- Job: hold a rubber buffer in the path of a rotating steel arm, and stop the arm outright if the buffer is crushed.
- Datum: the outer face of an aluminium plate, on the pin's axis.
- Plate: 10 mm thick, with a 10 mm hole right through. A slider passes 0.26 mm behind it, so nothing may stand out at the back.
- Buffer: a polyurethane sleeve, 20 outside, 8 bore, 8 long, to sit from 16 to 24 mm out.
- Arm: sweeps past from 14.5 to 20.5 mm out. It must meet steel 6 mm from the pin's axis once the buffer has given way.
- A cover's roof lies 25 mm out.
- Blow: 600 N sideways, 18 mm out, from either side.
- 300 a year. Dry, enclosed.

Three diameters do three jobs, so this is a turned part. The seat is 10.04 mm for a press fit and 9.5 mm long, which keeps its end 0.5 mm inside the plate's back face, clear of the slider.

The collar is 12 mm across, as the arm's last stop needs, and 16 mm long. Its shoulder bears on the plate and sets the depth when the pin is pressed in. Its other end carries the buffer, and the arm overlaps it by 1.5 mm.

The nose is 8.3 mm, so the 8 mm sleeve has to stretch onto it and stays there without a screw. It ends 24.5 mm out, just under the cover.

The blow bends the pin most at the plate, where it is 10 mm thick: 600 × 18/98 = 110 MPa. C45 carries that without hardening. It is turned from bar and blackened.

The model, in CadQuery:

```python
"""Stop pin."""

import cadquery as cq

SHAFT_CHAMFER = 0.5
STOP_SEAT_D = 10
STOP_SEAT_L = 9.5
STOP_PRESS = 0.04
STOP_COLLAR_D = 12
STOP_COLLAR_L = 16
BUFFER_BORE = 8
BUFFER_L = 8
BUFFER_STRETCH = 0.3


def turned(*outline):
    """The solid of an outline of (radius, z) points turned about Z."""
    return cq.Workplane("XZ").polyline(outline).close().revolve(360, (0, 0), (0, 1))


def stop_pin_seat():
    """Outline of the stop pin from the end that is pressed in to its collar, which bears on the idle plate at z = 0."""
    seat = (STOP_SEAT_D + STOP_PRESS) / 2
    return [(seat - SHAFT_CHAMFER, -STOP_SEAT_L), (seat, SHAFT_CHAMFER - STOP_SEAT_L), (seat, 0), (STOP_COLLAR_D / 2, 0)]


def stop_pin_nose():
    """Its outline from the end that carries the buffer to the collar."""
    nose, end = (BUFFER_BORE + BUFFER_STRETCH) / 2, STOP_COLLAR_L + BUFFER_L + SHAFT_CHAMFER
    return [(nose - SHAFT_CHAMFER, end), (nose, end - SHAFT_CHAMFER), (nose, STOP_COLLAR_L), (STOP_COLLAR_D / 2, STOP_COLLAR_L)]


result = turned((0, -STOP_SEAT_L), *stop_pin_seat(), *stop_pin_nose()[::-1], (0, STOP_COLLAR_L + BUFFER_L + SHAFT_CHAMFER))
```
